This is the front wall of a small seasoning hopper with an agitator. Heights count from the screw's axis below, widths from the centre line.

- The hopper's two sides have outer faces at ±110 and end at height 410. Below height 182 they slope in, to ±57 at the trough's flanges.
- It stands across two trough walls whose top flanges are at height 86 and reach out to ±74.
- The agitator's shaft passes at height 184. Its bearing boss has a round pilot of 42 that must be centred here. The boss is 60 high and carries the middle of the bearing 11 in front of this wall. Two M6 studs hold it; they are welded to the wall's front, 63.5 apart at the shaft's height.
- An M6 screw that locks the guard grid passes at height 347, 85 to the near side.

In a stall the front bearing pushes with up to 900 N across the shaft. The hopper holds 24 kg of salt. The wall touches food and is washed daily; we build 25 a year.

The wall has to close the hopper and centre a bearing boss, and a flat plate can do both. I choose 3 mm 304 sheet, cut by laser in one go, so the shaft hole and the outline share one set-up.

The pilot hole is 42.2, which locates the boss within 0.1 of centre. The 900 N from the bearing then presses on the hole's edge with 900 / (42.2 × 3) = 7 MPa. It acts 11 in front of the plate, 12.5 from the plate's middle, so it also bends the plate with 900 × 12.5 = 11 250 N mm. Even if a strip only as wide as the boss is high took all of that on one side, it would see 6 × 11 250 / (60 × 3²) = 125 MPa, and 304 yields at about 210.

At 224 wide the plate stands 2 mm past each hopper side, and up to 55 where the sides slope in, which gives a ledge for an outside weld. That weld alone can leave a crack inside that holds salt and wash water, so the seam must be fused through to the inside, or welded there too, and dressed smooth. The bottom has a notch 149 wide at height 86. Its top edge sits on the trough's flanges, and the two legs beside it reach 10 lower with 0.5 to spare on each side, so the plate finds its own place across the trough before welding. The grid's screw gets a 6.6 hole; the boss's studs are welded on and need none.

The part in FreeCAD (millimetres):

```python
"""Hopper front."""

import FreeCAD as App
import Part
from FreeCAD import Vector

THICK = 3
RIM_H = 86
RIM_Y = 74
AGITATOR_H = 184
TOP_H = 410
CASE_Y = 112
GUARD_LOCK = (-85, 347)
PILOT_D = 42
CLEAR = {4: 4.5, 5: 5.5, 6: 6.6, 8: 9, 10: 11}


def hole(d, x, y):
    return Part.makeCylinder(d / 2, THICK + 2, Vector(x, y, -1))


front = Part.makeBox(2 * CASE_Y, TOP_H - RIM_H + 10, THICK, Vector(-CASE_Y, RIM_H - 10, 0))
corners = [e for e in front.Edges if e.BoundBox.ZLength > THICK / 2]
front = front.makeFillet(1.5, corners)

notch = Part.makeBox(2 * RIM_Y + 1, 20, THICK + 2, Vector(-RIM_Y - 0.5, RIM_H - 20, -1))
front = front.cut(notch)
front = front.cut(hole(PILOT_D + 0.2, 0, AGITATOR_H))
front = front.cut(hole(CLEAR[6], *GUARD_LOCK))

result = front
Part.show(result)
```
